In a tap-off unit that isolates the neutral as well as the phases, up to 100 A of neutral current must pass from the outlet jaw to an isolating jaw close beside it. With the outlet jaw's centre as zero, the isolating jaw's centre is 30 mm along and 17 mm outward; each jaw's foot is 18 mm long and 15 mm wide, the first on the conductor's rear face and the second on its front. The insulating deck has a pilot for a 3.5 mm screw with a 6.6 mm head at 16 mm along and 18 mm outward, and two pegs 15.3 mm apart astride the far end, 38.5 mm along. No section may carry more than 3.5 A/mm², and the yearly need is 10,000.

Between the two feet only 12 mm are free along the bar, yet it has to step 17 mm sideways. A slanted step would stand at 55° there, so I use a square Z whose three legs are all 15 mm wide. It is pierced and blanked from 3 mm copper strip and silver-plated with its jaws.

- **Section:** 15 x 3 = 45 mm², or 2.2 A/mm² at 100 A.
- **Screw hole:** 3.7 mm, in the outer bend of the Z, where the copper is widest. About 42 mm² remain beside it, against 34 mm² if it were in the middle of a leg. The head also clears the isolating jaw's foot by 1.7 mm.
- **Ends:** each runs 2 mm past its foot, as a ledge for the weld. The far end fits between the pegs with 0.15 mm a side, so one screw is enough.

The part in build123d (millimetres):

```python
"""Neutral bar. A Z from the outlet jaw, whose centre is at X = -60, Y = 50, to the isolating jaw.

X runs along, Y outward, and Z = 0 is the rear face.
"""

from build123d import *

CUT = Mode.SUBTRACT
BUS_PITCH = 25
FUSE_X = -60
NEUTRAL_X = -30
OUTER_Y = 67
BAR_T = 3
BAR_W = 15
BAR_HOLE = 3.7
JAW_W = 18
NEUTRAL_SCREW = (-44, 68)
BLANK_R = 1.4


def shape(points, r=0):
    """A polygon with rounded corners."""
    turn = sum(a[0] * b[1] - a[1] * b[0] for a, b in zip(points, [*points[1:], points[0]]))
    with BuildSketch() as sketch:
        Polygon(*(points if turn > 0 else points[::-1]), align=None)
        if r:
            fillet(sketch.vertices(), r)
    return sketch.sketch


def rounds(points, d, z0, z1, mode=Mode.ADD):
    with Locations([(x, y, (z0 + z1) / 2) for x, y in points]):
        Cylinder(d / 2, abs(z1 - z0), mode=mode)


TAIL = JAW_W / 2 + 2

x, half = (FUSE_X + NEUTRAL_X) / 2, BAR_W / 2
with BuildPart() as bar:
    sides = [[(FUSE_X - TAIL, 2 * BUS_PITCH + side), (x - side, 2 * BUS_PITCH + side), (x - side, OUTER_Y + side), (NEUTRAL_X + TAIL, OUTER_Y + side)]
             for side in (-half, half)]
    extrude(shape(sides[0] + sides[1][::-1], BLANK_R), BAR_T)
    rounds([NEUTRAL_SCREW], BAR_HOLE, 0, BAR_T, CUT)

result = bar.part
```
